- Front half of a tilting camera housing under a drone's nose, 50,000 a year.
- Datum: the tilt axis; x left, forward and up positive.
- The rear half meets it on the upright plane through the axis, with 1.7 mm screws arriving at (x 6.5, up 5.6) and (−6.5, −5.6).
- Cheeks stand at x ±11.9. On the left a fixed 8.2 mm trunnion reaches in to x 9.6 and the housing turns on it. On the right an 8.2 mm axle with two flats, 7.1 mm apart fore and aft, drives it.
- A 6 mm gearmotor lies along the axis.
- Camera module: 8.5 mm square, from 3.45 to 8.08 mm forward, with a 7.6 mm lens barrel reaching 10.2 mm. It must sit level.
- A trim frame, 18.6 × 13 mm, is glued on in front.
- It turns from level to straight down, 15.5 mm above the ground.
- Drive torque: 15 mN m at most.

The picture's horizon depends on how this piece holds the module. Moulding and module each scatter by about 0.05 mm in width, so plain walls only 0.016 mm from its sides would jam on some modules and let others lean by 0.9°. Two inner walls therefore stand 0.1 mm off where it seats, and open out toward the rear to let it in. Each has two crush ribs that run fore and aft, 3 mm above and below the axis, and rise from the wall to 0.18 mm at the seat. They bite 0.08 mm into a module of middling width and 0.03 mm into the loosest, which ribs of 0.15 mm would only touch. The tightest still clears the walls by 0.05 mm a side. The lens passes a 7.7 mm hole.

The body is half a drum of 8.6 mm radius, 23.2 mm long at the joint, which leaves 0.3 mm to each cheek. A rounded box grows from it to 10 mm forward and carries the trim. With the trim on, it still clears the ground when it looks down.

Half-bores form the journals. The left one is 8.5 mm, free on the trunnion. The right one has a flat that bears on the axle's flat, so the two halves clamp it and the torque needs no key.

Moulded ABS with 1.2 mm walls suits the small load. With the parting on the tilt axis, both half-bores open toward the core and need no slides. Two 3.8 mm bosses take the screws.

The part in build123d (millimetres):

```python
"""Camera front. The tilt axis is x, with left positive; forward is -y and up is z."""

from math import radians, tan
from build123d import *

WALL = 1.2
DRAFT = 1
PLAY = 0.2
PILOT = 1.3
BOSS = 3.8
SIDES = (1, -1)  # left, right
DRUM_R = 8.6
DRUM_HALF = 11.6
SNOUT = 10
WINDOW_W, WINDOW_H, WINDOW_R, LENS_D = 18.6, 13, 3.6, 7.6
LENS_FRAME = (6, 4.9, 3.4)
TRUNNION_D = 8.2
TRUNNION_IN = 9.6
MODULE = 8.5
MODULE_FRONT = SNOUT - 1.6 * WALL
CUP_D = 7.1
DRUM_SCREWS = [(6.5, 5.6), (-6.5, -5.6)]


def lean(height, angle=DRAFT):
    return abs(height) * tan(radians(angle))


def cut(*tools):
    add(list(tools), mode=Mode.SUBTRACT)


def block(x0, x1, y0, y1, z0, z1):
    return Solid.make_box(abs(x1 - x0), abs(y1 - y0), abs(z1 - z0), Plane((min(x0, x1), min(y0, y1), min(z0, z1))))


def peg(x, y, d, root, tip, draft=0.6):
    """A boss or a core pin along z: d across at its tip, wider toward its root."""
    foot = Plane((x, y, root), x_dir=(1, 0, 0), z_dir=(0, 0, tip - root))
    high = abs(tip - root)
    return Solid.make_cone(d / 2 + lean(high, draft), d / 2, high, foot) if draft else Solid.make_cylinder(d / 2, high, foot)


def rod(start, way, d, long, draft=0):
    """A peg along any direction."""
    return Plane(start, z_dir=way).location * peg(0, 0, d, 0, long, draft)


def rib(x0, x1, y0, y1, root, tip, draft=DRAFT):
    """A drafted block with these sizes at its tip."""
    (x0, x1), (y0, y1) = sorted((x0, x1)), sorted((y0, y1))
    rings = [[(x0 - g, y0 - g, z), (x1 + g, y0 - g, z), (x1 + g, y1 + g, z), (x0 - g, y1 + g, z)] for z, g in ((root, lean(tip - root, draft)), (tip, 0))]
    return Solid.make_loft([Wire.make_polygon(ring) for ring in rings], ruled=True)


def slab(points, way):
    return Solid.extrude(Face(Wire.make_polygon(points)), way)


def oblong(z, half, y0, y1, r):
    ring = Wire.make_rect(2 * half, y1 - y0)
    return Pos(0, (y0 + y1) / 2, z) * ring.fillet_2d(r, ring.vertices())


def tub(rows, inset=0, ends=(0, 0)):
    """A body through rounded rectangles; ends moves its first and last face along z."""
    lifts = [ends[0], *[0] * (len(rows) - 2), ends[1]]
    return Solid.make_loft([oblong(z + up, half - inset, y0 + inset, y1 - inset, max(r - inset, 0.4)) for (z, half, y0, y1, r), up in zip(rows, lifts)], ruled=True)


FACING = Plane.XZ.location  # z of a shape points forward, its y up
ACROSS = Plane.YZ.location  # z of a shape points left, its x aft and its y up


def window_row(ahead, grow=0):
    return ahead, WINDOW_W / 2 + grow, -WINDOW_H / 2 - grow, WINDOW_H / 2 + grow, WINDOW_R + grow


def drum(way, inset=0):
    """Half of the barrel, toward the front (way = -1) or the back, with draft on its ends."""
    ends = FACING * rib(-DRUM_HALF + inset + 0.2, DRUM_HALF - inset - 0.2, -12, 12, 0, -way * 12)
    solid = (ACROSS * peg(0, 0, 2 * (DRUM_R - inset), -15, 15, 0)) & ends
    return solid + FACING * tub([window_row(3, 1.3), window_row(SNOUT, 0.4)], inset, (0, -inset * 1.6)) if way < 0 else solid


def journals():
    """The left end turns on the yoke's trunnion; the right end is clamped on the flats of the axle."""
    left, right = (rod((s * (TRUNNION_IN - PLAY), 0, 0), (s, 0, 0), TRUNNION_D + play, 3) for s, play in zip(SIDES, (0.3, 0.1)))
    return [left, right & block(-20, 0, -CUP_D / 2, CUP_D / 2, -5, 5)]


with BuildPart() as half:
    add(drum(-1))
    cut(drum(-1, WALL))
    add([FACING * peg(x, z, BOSS, SNOUT, 0) & drum(-1, WALL / 2) for x, z in DRUM_SCREWS])
    cut(FACING * tub([window_row(SNOUT - 0.7, -0.9), window_row(SNOUT + 1, -0.8)]), *journals())
    wide, high, r = LENS_FRAME
    frame = [(z, wide - g, g - high, high - g, r - g) for z, g in ((SNOUT - 0.7, 0), (SNOUT - 0.3, 0.1))]
    add(FACING * (tub(frame) - tub([(z, *row[1:]) for (z, *_), row in zip(frame, frame[::-1])], 0.7)))
    # Two walls, with a lead-in, stand 0.1 off the square module where it seats
    wall = [(MODULE / 2 + 0.095, MODULE_FRONT + 0.5), (MODULE / 2 + 0.135, 5), (MODULE / 2 + 0.3, 4.6), (MODULE / 2 + 1.1, 4.6), (MODULE / 2 + 1.2, MODULE_FRONT + 0.5)]
    add([slab([(s * x, -ahead, -5) for x, ahead in wall], (0, 0, 10)) & FACING * rib(-8, 8, -4.4, 4.4, SNOUT, 4) for s in SIDES])
    # Pointed crush ribs hold it level; they rise out of the walls to 0.18 at the seat
    crush = [(MODULE / 2 + 0.38, -0.5), (MODULE / 2 - 0.12, 0), (MODULE / 2 + 0.38, 0.5)]
    add([slab([(s * x, -MODULE_FRONT - 0.5, z + up) for x, up in crush], (s * 0.28, 3.5, 0)) for s in SIDES for z in (-3, 3)])
    cut(FACING * peg(0, 0, LENS_D + 0.1, SNOUT - 3, SNOUT, 0), *[FACING * peg(x, z, PILOT, 0, 4.2) for x, z in DRUM_SCREWS])

result = half.part
```
